Hot propane vapour, at up to 25 bar, goes from a chiller's compressor to its condenser through this line. The compressor shakes on rubber mounts at 58 Hz; the condenser is fixed. The datum is the mouth of the compressor's upward socket, with x to the right, y to the rear and z up. The condenser's socket, also facing up, has its mouth at (33.8, -148.9, 199) mm. Both bores are 6.44 mm and take a brazed lap of at least 5 mm. A rubber-lined clip holds the line upright at (15, -109, 53). The compressor's shell begins at x = 33, the cabinet side is at x = -18.8, the floor at z = -81 and an electrics deck at z = 235; behind, there is 65 mm of room. 1,000 are made a year.

A short, direct line would be stiff, and the compressor's shaking would work on its brazed joints. This one takes a detour: from the clip it drops, runs 157 mm to the rear, rises 77 mm, comes forward 47 mm and drops into the compressor's socket. Those legs lie in different directions, so each of the compressor's movements bends a long piece of tube. The clip keeps the shaking from the condenser's end.

I use 6.35 × 0.7 mm copper, which enters the 6.44 mm sockets with 0.09 mm play and 6 mm of lap. The hoop stress at 25 bar is 2.5 × 4.95 / 1.4 = 8.8 MPa.

All six bends have a 15 mm radius, 2.4 diameters, so that one CNC tool makes them all without flattening the tube. The line takes about 630 mm of tube. Its top run lies at z = 226 and clears the deck by about 6 mm.

The part in CadQuery (millimetres):

```python
"""Discharge line. The datum, the mouth of the compressor's socket, lies at (-90, 225, 98) here; the axes point the same ways."""

import math
import cadquery as cq

FIN_Y = 54.5
TUBE_PITCH, TUBE_TOP, LAP = 25, 297, 6  # LAP: depth of a brazed socket
NARROW_TUBE = (6.35, 0.7)
TUBES = [((k - 2.25) * TUBE_PITCH * (-1) ** row, FIN_Y + (1 - row) * TUBE_PITCH * math.sin(math.radians(60))) for row in range(3) for k in range(6)]
DISCHARGE = (-90, 225)
SOCKET_Z = 98
GAS_X = -75
LINE_Y = 116
LINE_Z = 324
LINE_R = 15
DISCHARGE_PATH = [(*TUBES[0], TUBE_TOP - LAP), (*TUBES[0], LINE_Z), (GAS_X, LINE_Y, LINE_Z), (GAS_X, LINE_Y, 55),
                  (DISCHARGE[0], 272, 55), (DISCHARGE[0], 272, 132), (*DISCHARGE, 132), (*DISCHARGE, SOCKET_Z - LAP)]

path = cq.Wire.makePolygon([cq.Vector(*c) for c in DISCHARGE_PATH]).fillet(LINE_R)

d, wall = NARROW_TUBE
result = (
    cq.Workplane("XY", origin=DISCHARGE_PATH[0])
    .circle(d / 2)
    .circle(d / 2 - wall)
    .sweep(path)
)
```
